A drill spindle runs in two angular contact bearings, back to back, in an aluminium housing. This part sets the distance between their inner rings, and so the preload.

- Bearings: 7206-B-2RS, sealed, 30 × 62 × 16 mm; the inner rings' faces are drawn about 40 mm across.
- The housing's shoulders between the outer rings are 70.00 mm apart, and vary from housing to housing.
- The spacing must exceed the measured shoulders by 0.03 mm, to allow for the rings' fits and the nut's squeeze.
- The spindle's journals are 30 mm; the housing's bore round the part is 56 mm.
- A lock nut presses the stack together with 7 kN.
- The head warms by up to 40 K.
- 100 a year.

Preload depends on hundredths of a millimetre, so the length cannot come from a drawing alone. The tube is turned from bar, and both ends are then ground to suit its own housing: 70.03 mm nominal.

Bore 30.1 mm slides over the journals. Outside, 38 mm would stay within the inner rings' faces as drawn, but not within those of the bought bearings. Back to back, a 7206-B turns the narrow face of its inner ring to the tube, and that is only about 36 mm across: plain ends of 38 mm would stand out 1 mm all round, and could rub on the seal. Both ends are therefore turned down to 35.5 mm over a length of 2 mm, and the middle keeps its 38 mm for stiffness; the bought rings are still to be measured before the tube is made. At the chamfered ends 216 mm² remain, so 7 kN gives 32 MPa, and the tube shortens by about 0.006 mm.

The material is chosen for heat. The aluminium housing grows more than any steel and tightens the bearings. Stainless 303 expands by about 17 millionths per kelvin against 12 for plain steel, which roughly halves the difference: about 0.5 µm per kelvin over 70 mm. Preload still rises with temperature, and has to be checked on a warm spindle.

The part in build123d (millimetres):

```python
"""Bearing spacer. Steel, ground to the measured housing; the lock nut is drawn to 40 N m (7 kN) on it. The pair then has 0.1 kN of preload cold, 0.6 kN at +20 K and 1.3 kN at +40 K"""

from build123d import *

SPINDLE_BEARING, LOWER_BEARING, UPPER_BEARING = (30, 62, 16), -206, -120  # 7206, back to back
SPACER = (30.1, 38)
SPACER_END = (35.5, 2)  # turned down at both ends, to stay within the inner rings' narrow faces, about 36 across, and off the seals: diameter, length
SPACER_OVER = 0.03  # it is so much longer than the housing between its shoulders: 0.025 for the rings' fits and 0.005 for the nut's squeeze


def outline(corners, plane=Plane.XY):
    """A closed sketch through (x, y) corners; a third number chamfers the corner, or rounds it if it is negative."""
    turn = sum(a[0] * b[1] - a[1] * b[0] for a, b in zip(corners, corners[1:] + corners[:1]))
    with BuildSketch() as sketch:
        Polygon(*[c[:2] for c in (corners if turn > 0 else corners[::-1])], align=None)
        for x, y, size in (c for c in corners if len(c) == 3):
            corner = sketch.vertices().sort_by_distance((x, y, 0))[0]
            chamfer(corner, size) if size > 0 else fillet(corner, -size)
    return plane * sketch.face()


def section(corners):
    """Half the section of a round piece, as (radius, z)."""
    return outline(corners, Plane.XZ)


SPACER_LENGTH = UPPER_BEARING - LOWER_BEARING - SPINDLE_BEARING[2] + SPACER_OVER


def bearing_spacer_section(stock=0):
    bore, outside, foot, top, edge = SPACER[0] / 2, SPACER[1] / 2, -stock, SPACER_LENGTH + stock, 0.3 + stock
    end, low, high = SPACER_END[0] / 2, SPACER_END[1], SPACER_LENGTH - SPACER_END[1]
    return section([(bore, foot, edge), (end, foot, edge), (end, low), (outside, low, 0.3), (outside, high, 0.3), (end, high), (end, top, edge), (bore, top, edge)])


with BuildPart() as tube:
    revolve(bearing_spacer_section(), Axis.Z)

result = tube.part
```
